The fixed foot of a welding arm: it carries the turning head and houses the cables that follow the turn. Datum: turn axis, z = 0 on the column's top, x forward.

- Column: four M16 on a 260 mm square; 12 mm pins at (95, 135) and (-95, -135).
- Turn reducer's output: faces down at z = 125, pilot 118 × 3, eight M10 on 88 mm screwed from below, 8 mm pin at (44, 0).
- Head's underside at z = 172. A felt ring, 274 to 290 mm across, lies at z = 170.
- Two 12 mm cable bundles roll round the axis within 120 mm radius. They enter through a plate at x = -235, held by M5 at y = ±82, z = 11 and 143. Each is tied to a saddle on the base's floor, held by one M5, at (-83, -75) and (-85, 76).
- A dog under the head, at 164 mm radius and down to z = 154, must meet 12 mm buffers at ±171° with 6.3 kN.
- Grease enters below the reducer.
- Peak loads: 1,030 N m turning, 1,600 N m tipping.
- Indoors, IP54. 40 a year.

The cables need a ring-shaped room round the very post that carries the head. That is a cored shape, so I cast it in iron; at 40 a year a sand pattern pays.

The central pedestal is 146 mm across at its foot and hollow, so the reducer's screws go in from below. Near its top, 1,600 N m gives about 11 MPa. The flange under the screws is 16 mm thick.

Round it stands a 298 mm drum with 9 mm walls on a 12 mm floor. It encloses the cables and carries the felt. The foot is 300 mm square and 22 mm thick, spot-faced for the M16.

A box opens from the drum to the rear for the connector plate. On its roof I cast a lug whose two flanks take the buffers, so that the stop's 6.3 kN goes straight into the casting.

The grease port is tapped into the pedestal's solid top and reached through the open box.

CAD program (build123d, mm):

```python
"""Base."""

import math
from collections import namedtuple
from functools import cache
from build123d import *

X, Y, Z = Vector(1, 0, 0), Vector(0, 1, 0), Vector(0, 0, 1)
PITCH = {3: 0.5, 4: 0.7, 5: 0.8, 6: 1, 8: 1.25, 10: 1.5, 12: 1.75, 16: 2, 20: 2.5}
CLEAR = {3: 3.4, 4: 4.5, 5: 5.5, 6: 6.6, 8: 9, 10: 11, 12: 13, 16: 18, 20: 22}
HEAD_D = {3: 5.5, 4: 7, 5: 8.5, 6: 10, 8: 13, 10: 16, 16: 24}  # ISO 4762
STOCK, DRAFT = 3, 2  # machining stock and draft of sand castings
SLOPE = math.tan(math.radians(DRAFT))
LEAD = 0.5
DRILL_POINT = 140
RANGE = {"turn": (-170, 170), "shoulder": (-90, 155), "elbow": (-85, 150), "roll": (-150, 150), "bend": (-135, 90), "twist": (-210, 210)}
OVERRUN = 1  # degrees from the end of a main axis's range to its buffer
MARK_POINT = 118  # of the drill that spots the zero marks
Bore = namedtuple("Bore", "name face d depth above lead cored", defaults=(0, 0, 0))  # depth 0 only faces; cored: what is open already
Back = namedtuple("Back", "name face d width through")  # a face cut from behind, through a bore
Pocket = namedtuple("Pocket", "name face outline depth above", defaults=(0,))
Holes = namedtuple("Holes", "name face at d depth kind above fine", defaults=("through", 0, 0))  # through, flat, mark, bore, tap, tap through, ream, ream through; fine: a pitch


def facing(origin, way, x_dir=None):
    """A plane through origin that looks along way."""
    return Plane(origin=origin, x_dir=x_dir or (Y if abs(way.X) > 0.9 else X), z_dir=way)


def flipped(plane):
    return Plane(origin=plane.origin, x_dir=plane.x_dir, z_dir=-plane.z_dir)


def polar(r, angle):
    return r * math.cos(math.radians(angle)), r * math.sin(math.radians(angle))


def ring(d, count, start=0):
    return [polar(d / 2, start + k * 360 / count) for k in range(count)]


def grid(dx, dy):
    return [(sx * dx / 2, sy * dy / 2) for sx, sy in ((-1, -1), (1, -1), (1, 1), (-1, 1))]


def spun(points):
    """The solid of revolution about z with the half section points (r, z)."""
    with BuildPart() as solid:
        with BuildSketch(Plane.XZ):
            Polygon(*[p for p, q in zip(points, [*points[1:], points[0]]) if math.dist(p, q) > 1e-6], align=None)
        revolve(axis=Axis.Z)
    return solid.part


def pitch_of(holes):
    return holes.fine or PITCH.get(holes.d, 0)


def pilot_drill(holes):
    """Diameter and full depth of the drill that goes before a tap or reamer."""
    if holes.kind.startswith("tap"):
        return round(holes.d - pitch_of(holes) + 0.01, 1), holes.depth + 3 * pitch_of(holes)
    return round(holes.d - 0.2, 1), holes.depth + 1


def waste(cuts):
    """The metal that the machined features take away."""
    out = []
    for cut in cuts:
        if isinstance(cut, Pocket):
            out += [Solid.extrude(cut.face.offset(-cut.depth) * f, cut.face.z_dir * (cut.depth + cut.above)) for f in cut.outline.faces()]
        elif isinstance(cut, Back):
            out.append(Solid.make_cylinder(cut.d / 2, cut.width, flipped(cut.face)))
        elif isinstance(cut, Bore):
            r = cut.d / 2
            out.append(cut.face * spun([(0, -cut.depth), (r, -cut.depth), (r, -cut.lead), (r + cut.lead, 0), (r + cut.lead, cut.above), (0, cut.above)]))
        else:
            floor = [(0, -cut.depth)]
            if cut.kind in ("tap", "ream"):
                d, deep = pilot_drill(cut)
                floor = [(0, -deep - d / 2 / math.tan(math.radians(DRILL_POINT / 2))), (d / 2, -deep), (d / 2, -cut.depth)]
            elif cut.kind == "mark":
                floor = [(0, -cut.depth - cut.d / 2 / math.tan(math.radians(MARK_POINT / 2)))]
            hole = spun([*floor, (cut.d / 2, -cut.depth), (cut.d / 2, cut.above), (0, cut.above)])
            out += [cut.face * Pos(x, y) * hole for x, y in cut.at]
    return out


def zero_mark(face, at=(0, 0)):
    """One of two dots that line up across a joint at its zero. They tell the motor's turn, and its absolute encoder the rest."""
    return Holes("zero mark", face, [at], 2, 1, "mark", 1)


def boss(plane, d, height, draft=DRAFT):
    """A round cast boss, d across at its foot."""
    return Solid.make_cone(d / 2, d / 2 - height * math.tan(math.radians(draft)), height, plane)


def pad(plane, w, h, height, r=5, draft=6):
    """A cast pad with round corners, w by h at its foot."""
    lean = 2 * height * math.tan(math.radians(draft))
    with BuildPart() as solid:
        with BuildSketch(plane):
            RectangleRounded(w, h, r)
        with BuildSketch(plane.offset(height)):
            RectangleRounded(w - lean, h - lean, r)
        loft(ruled=True)
    return solid.part


Reducer = namedtuple("Reducer", "flange_d spigot_d spigot_l flange_t case_pcd case_screw out_d out_z out_pcd out_screw ratio")
TURN_RV = Reducer(159, 135, 18, 22, 147, 6, 118, 47, 88, 10, 105)
OUT_SCREWS = 8
OUT_PILOT = 3
OUT_GRIP = 16
DOWEL_D = 8
DOWEL_L = 16
DOWEL_TIGHT = 0.02
GREASE_PLUG, PLUG_PITCH = 10, 1  # DIN 908
GREASE_WAY = 6


def out_holes(rv):
    return ring(rv.out_pcd, OUT_SCREWS, 180 / OUT_SCREWS)


def output_seat(name, seat, rv, head_d, stub=STOCK + 1, cored=0):
    """Where a link takes a reducer's output: pilot recess, bolt ring and dowel."""
    floor = flipped(seat.offset(rv.out_z))
    return [
        Bore(f"{name} face", floor.offset(OUT_PILOT), rv.out_d + 30, 0, stub, 0, cored),
        Bore(f"{name} pilot", floor.offset(OUT_PILOT), rv.out_d, OUT_PILOT, 0, LEAD, cored),
        Holes(f"{name} bolt ring", floor, out_holes(rv), CLEAR[rv.out_screw], OUT_GRIP + 4),
        Holes(f"{name} dowel", floor, [(rv.out_pcd / 2, 0)], DOWEL_D - DOWEL_TIGHT, DOWEL_L / 2 + 1, "ream"),
        Holes(f"{name} spot faces", seat.offset(rv.out_z + OUT_GRIP), out_holes(rv), head_d + 1, 0, "flat", 12),
    ]


FOOT_W, FOOT_T, FOOT_PITCH = 300, 22, 260
DRUM_D, DRUM_H, DRUM_WALL, BASE_FLOOR = 298, 170, 9, 12
PEDESTAL_D, PEDESTAL_ROOM_D = 146, 122
HEAD_Z = DRUM_H + 2
TURN_SEAT = facing((0, 0, HEAD_Z), -Z)
PEDESTAL_H = HEAD_Z - TURN_RV.out_z + OUT_PILOT
INLET_R, INLET_DROP = 66, 10  # the grease inlet, behind the connector plate, leads under the reducer's middle
TURN_INLET = facing((-INLET_R, 0, PEDESTAL_H - OUT_PILOT - INLET_DROP), -X)
BOX_X, BOX_W, BOX_H, BOX_RIM = 235, 190, 150, 15  # connector box at the rear
BOX_FACE = facing((-BOX_X, 0, BOX_H / 2 + 2), -X, -Y)
BOX_SCREWS = grid(BOX_W - 26, BOX_H - 18)
LOOPS = [(112, -1), (114, 1)]  # radius and side of the signal and power bundles' rolling loops
BASE_SADDLES = [polar(r, side * 138) for r, side in LOOPS]
BASE_CLAMPING = [(-x, y) for x, y in BASE_SADDLES]  # holes for the machining fixture
BIG_DOWEL, BASE_DOWELS = (12, 40), [(95, 135), (-95, -135)]  # they locate the arm on its column
DOG_R = 164
DOG_SIZE = (32, 12, 3.5)
STOP_LUG_X, STOP_LUG_Z = (DRUM_D / 2 - DRUM_WALL, BOX_X - 5), (BOX_H, DRUM_H - 0.5)
TURN_BUFFER_SIZE, TURN_BUFFER_SCREWS = (78, 16, 12), (15, 31)  # its screws lie beyond the dog's sweep
TURN_MARK = Vector(*polar(1, -60))


@cache
def base_room():
    """The ring-shaped room of the harness loops, and the connector box that opens into it."""
    with BuildPart() as room:
        add(boss(Plane.XY.offset(BASE_FLOOR), DRUM_D - 2 * DRUM_WALL, DRUM_H + 30, 1.2))
        add(boss(Plane.XY, PEDESTAL_D, PEDESTAL_H + STOCK), mode=Mode.SUBTRACT)
        fillet(room.edges().group_by(Axis.Z)[0], 9)
        with BuildSketch(BOX_FACE.offset(10)):
            RectangleRounded(BOX_W - 2 * BOX_RIM - 10, BOX_H - 2 * BOX_RIM, 12)
        extrude(amount=-(BOX_X - 95))
    return room.part


def turn_stop_faces():
    """The flanks of the lug, each at the middle of its buffer."""
    (length, height, t), faces = TURN_BUFFER_SIZE, []
    for limit, way in zip(RANGE["turn"], (-1, 1)):
        along = Vector(*polar(1, limit + way * OVERRUN))
        out = along.cross(Z) * way
        middle = along * (DOG_R + (length - DOG_SIZE[0]) / 2) - out * (DOG_SIZE[1] / 2 + t + SLOPE * height / 2) + Z * (STOP_LUG_Z[1] - height / 2)
        faces.append(facing(middle, out + Z * SLOPE, along))
    return faces


def turn_stop_lug():
    with BuildPart() as lug:
        add(pad(Plane((-sum(STOP_LUG_X) / 2, 0, STOP_LUG_Z[0])), STOP_LUG_X[1] - STOP_LUG_X[0], BOX_W / 2, STOP_LUG_Z[1] - STOP_LUG_Z[0], 4, DRAFT))
        for face in turn_stop_faces():
            split(bisect_by=flipped(face))
    return lug.part


@cache
def base_outside():
    with BuildPart() as base:
        add(pad(Plane.XY.offset(-STOCK), FOOT_W, FOOT_W, FOOT_T + STOCK, 18, DRAFT))
        add(boss(Plane.XY, DRUM_D, DRUM_H + STOCK, 1.2))
        add(pad(Plane((-(BOX_X + 5.5 + 100) / 2, 0, -STOCK)), BOX_X + 5.5 - 100, BOX_W, BOX_H + 5, 5, 1.2))
        add(turn_stop_lug())
    return base.part


def pedestal_room():
    return boss(Plane.XY.offset(-STOCK), PEDESTAL_ROOM_D, PEDESTAL_H - OUT_PILOT - OUT_GRIP + STOCK - 2)


def base_cuts():
    under = facing((0, 0, 0), -Z)
    with BuildSketch() as sole:
        with Locations((-(BOX_X - FOOT_W / 2) / 2, 0)):
            Rectangle(BOX_X + FOOT_W / 2 + 30, FOOT_W + 20)
    with BuildSketch() as mouth:
        Rectangle(BOX_W + 10, BOX_H + 20)
    return [
        Pocket("sole", under, sole.sketch, 0, STOCK + 1),
        Holes("anchor holes", under, grid(FOOT_PITCH, FOOT_PITCH), CLEAR[16], FOOT_T),
        Holes("locating holes", under, [(x, -y) for x, y in BASE_DOWELS], BIG_DOWEL[0] + 0.03, FOOT_T, "ream through"),
        Holes("saddle screws", under, [(x, -y) for x, y in BASE_SADDLES + BASE_CLAMPING], 5, BASE_FLOOR, "tap through"),
        Bore("drum rim", Plane.XY.offset(DRUM_H), DRUM_D + 4, 0, STOCK + 1, 0, DRUM_D - 40),
        *output_seat("turn", TURN_SEAT, TURN_RV, HEAD_D[TURN_RV.out_screw] + 1),
        Holes("anchor spot faces", Plane.XY.offset(FOOT_T - 2), grid(FOOT_PITCH, FOOT_PITCH), 32, 0, "flat", 3),
        Pocket("connector face", BOX_FACE, mouth.sketch, 0, 8),
        Holes("connector plate screws", BOX_FACE, BOX_SCREWS, 5, 10, "tap"),
    ]


def base_port():
    return [*grease_port(TURN_INLET, INLET_R, STOCK + 1), Holes("grease way", Plane.XY.offset(PEDESTAL_H - OUT_PILOT), [(0, 0)], GREASE_WAY, INLET_DROP + 2, "mark")]


def base_jig_holes():
    buffer_screws = [Holes("buffer screws", face, TURN_BUFFER_HOLES[0].at, 5, 9, "tap") for face in turn_stop_faces()]
    return [zero_mark(facing(TURN_MARK * 145.5 + Z * (DRUM_H - 6), TURN_MARK, Z)), *buffer_screws]


@cache
def make_base():
    with BuildPart() as base:
        add(base_outside())
        add([base_room(), pedestal_room()], mode=Mode.SUBTRACT)
        add(waste(base_cuts() + base_port() + base_jig_holes()), mode=Mode.SUBTRACT)
    return base.part


TURN_BUFFER_HOLES = [Holes("screw holes", Plane.XY.offset(TURN_BUFFER_SIZE[2]), [(x, 0) for x in TURN_BUFFER_SCREWS], CLEAR[5], TURN_BUFFER_SIZE[2])]


def plug_threads(face, points):
    return Holes("grease port", face, points, GREASE_PLUG, 10, "tap", fine=PLUG_PITCH)


def grease_port(face, depth, above=3):
    return [Holes("grease port seat", face, [(0, 0)], 16, 0, "flat", above), plug_threads(face, [(0, 0)]), Holes("grease way", face, [(0, 0)], GREASE_WAY, depth)]


result = make_base()
```
